- Drives two opposed racks, one on each side, from a gearbox shaft.
- Datum: upper face of its bearing, on the axis, Z up.
- Bearing: 7 x 14 x 5 mm, from z = -5 to 0. This piece sets in its inner ring.
- Shaft from below: 4 mm, flat 1.5 mm from the centre, tip at z = 0, flat 11.3 mm long. An M2 set screw is reached from the side at z = -8.8. The gearbox's nose ends at z = -11.7.
- Racks: module 0.5, 20 degrees, reference line 4.2 mm from the axis, roots at 4.825, z = 0.3 to 4.3, with the teeth pointed at their lower ends, where the pinion enters. They must move 4 mm per radian.
- A rail spans overhead at z = 4.6.
- It is pushed up between the racks, through a 14 mm hole.
- Peak torque 0.84 N m; 223 N sideways if one rack takes it all. Turns 186 degrees, back and forth.
- 1,500 a year.

Four millimetres per radian at module 0.5 means 16 teeth. The racks' line at 4.2 mm asks for a shift of 0.4, which also thickens the tooth roots. Tips come to 9.4 mm, roots to 7.15.

It is 16MnCr5: turned, broached, hobbed, case-hardened, and ground on the journal. The hub stays soft for its thread.

Below the teeth everything is thinner than their roots, so the hob runs out freely and the bearing goes on from below, up to the gear's face. The journal is 7.006 mm for a press fit; the hub under it is 6.9, so the ring slides over. A 6.6 mm neck gives the grinding wheel its run-out.

The hub reaches down to z = -10.7, which gives the shaft about 10.4 mm of hold and places the M2 screw where the key comes in. The D bore is 0.03 mm over the shaft. Above the shaft's tip the bore opens to 4.2 mm. Teeth are 4.1 mm wide, 0.5 below the rail, and chamfered at the top to find the racks.

The part in FreeCAD (millimetres):

```python
"""Pinion. Its journal is pressed into the bearing, which sets its height; the hub slips on the gearbox's shaft and has a set screw on the flat.
Origin: the middle of the hub's lower end, 10.7 below the bearing's upper face, which is the brief's datum."""

import math
import FreeCAD as App
import Part
from FreeCAD import Vector

DRILL_POINT = 140
LEAD_IN = 0.3
MODULE, TEETH, SHIFT, PRESSURE_ANGLE, BACKLASH = 0.5, 16, 0.4, 20, 0.04
PINION_FACE = 4.1
TOOTH_LEAD = 0.4
HUB_D = 6.9
HUB_H = 10.7
HUB_SCREW_Z = 1.9
NECK_D, NECK_H, PINION_SLIP, PINION_RELIEF = 6.6, 0.8, 0.03, 4.2
PITCH_R = MODULE * TEETH / 2
TOOTH_PITCH = math.pi * MODULE
SHAFT_D = 4
SHAFT_FLAT = 1.5
B687 = (7, 14, 5)
JOURNAL_D = B687[0] + 0.006
Z_AXIS = Vector(0, 0, 1)


def turned(profile):
    """A solid of revolution about Z from (radius, z) corners."""
    points = [Vector(r, 0, z) for r, z in profile]
    return Part.Face(Part.makePolygon(points + points[:1])).revolve(Vector(0, 0, 0), Z_AXIS, 360)


def d_section(d, flat):
    """A circle with one flat, that far from its centre toward +X."""
    half = math.sqrt((d / 2) ** 2 - flat ** 2)
    low, high = Vector(flat, -half, 0), Vector(flat, half, 0)
    arc = Part.Arc(high, Vector(-d / 2, 0, 0), low).toShape()
    return Part.Face(Part.Wire([arc, Part.makeLine(low, high)]))


def pinion_bore():
    return d_section(SHAFT_D + PINION_SLIP, SHAFT_FLAT + PINION_SLIP / 2)


angle = math.radians(PRESSURE_ANGLE)
base, tip, root = PITCH_R * math.cos(angle), PITCH_R + (1 + SHIFT) * MODULE, PITCH_R - (1.25 - SHIFT) * MODULE
involute = lambda a: math.tan(a) - a
thick = TOOTH_PITCH / 2 + 2 * SHIFT * MODULE * math.tan(angle) - BACKLASH

def flank(r, side):
    turn = thick / 2 / PITCH_R + involute(angle) - involute(math.acos(min(1, base / r)))
    return Vector(r * math.cos(turn), side * r * math.sin(turn), HUB_H)

radii = [base + (tip - base) * k / 4 for k in range(5)]

def flank_edges(side):
    """One side of a tooth, from the root to the tip: radial up to the base circle, then the involute."""
    curve = Part.BSplineCurve()
    curve.interpolate([flank(r, side) for r in radii])
    return [Part.makeLine(flank(root, side), flank(base, side)), curve.toShape()]

# One tooth and the root arc that leads to the next
next_root = App.Rotation(Z_AXIS, 360 / TEETH).multVec(flank(root, -1))
half_pitch = math.pi / TEETH
root_middle = Vector(root * math.cos(half_pitch), root * math.sin(half_pitch), HUB_H)
tooth = flank_edges(-1)
tooth.append(Part.Arc(flank(tip, -1), Vector(tip, 0, HUB_H), flank(tip, 1)).toShape())
tooth += reversed(flank_edges(1))
tooth.append(Part.Arc(flank(root, 1), root_middle, next_root).toShape())

outline = [edge.rotated(Vector(0, 0, 0), Z_AXIS, 360 * i / TEETH) for i in range(TEETH) for edge in tooth]
pinion = Part.Face(Part.Wire(outline)).extrude(Vector(0, 0, PINION_FACE))
top, reach = HUB_H + PINION_FACE, tip + TOOTH_LEAD
pinion = pinion.cut(turned([(tip - TOOTH_LEAD, top), (reach, top - 2 * TOOTH_LEAD), (reach, top)]))

journal, neck = HUB_H - B687[2], HUB_H - NECK_H
hub = turned([(0, 0), (HUB_D / 2 - LEAD_IN, 0), (HUB_D / 2, LEAD_IN), (HUB_D / 2, journal - LEAD_IN), (JOURNAL_D / 2, journal),
              (JOURNAL_D / 2, neck), (NECK_D / 2, neck), (NECK_D / 2, HUB_H), (0, HUB_H)])
pinion = pinion.fuse(hub).removeSplitter()

pinion = pinion.cut(pinion_bore().extrude(Vector(0, 0, top)))
pinion = pinion.cut(Part.makeCone(SHAFT_D / 2 + LEAD_IN, 0, SHAFT_D / 2 + LEAD_IN))

# Relief from the upper end, with a drill's point
relief_r = PINION_RELIEF / 2
point = relief_r / math.tan(math.radians(DRILL_POINT / 2))
pinion = pinion.cut(turned([(0, HUB_H - point), (relief_r, HUB_H), (relief_r, top), (0, top)]))

# Set screw's hole, on the flat
pinion = pinion.cut(Part.makeCylinder(1, HUB_D / 2, Vector(0, 0, HUB_SCREW_Z), Vector(1, 0, 0)))

result = pinion.removeSplitter()
Part.show(result)
```
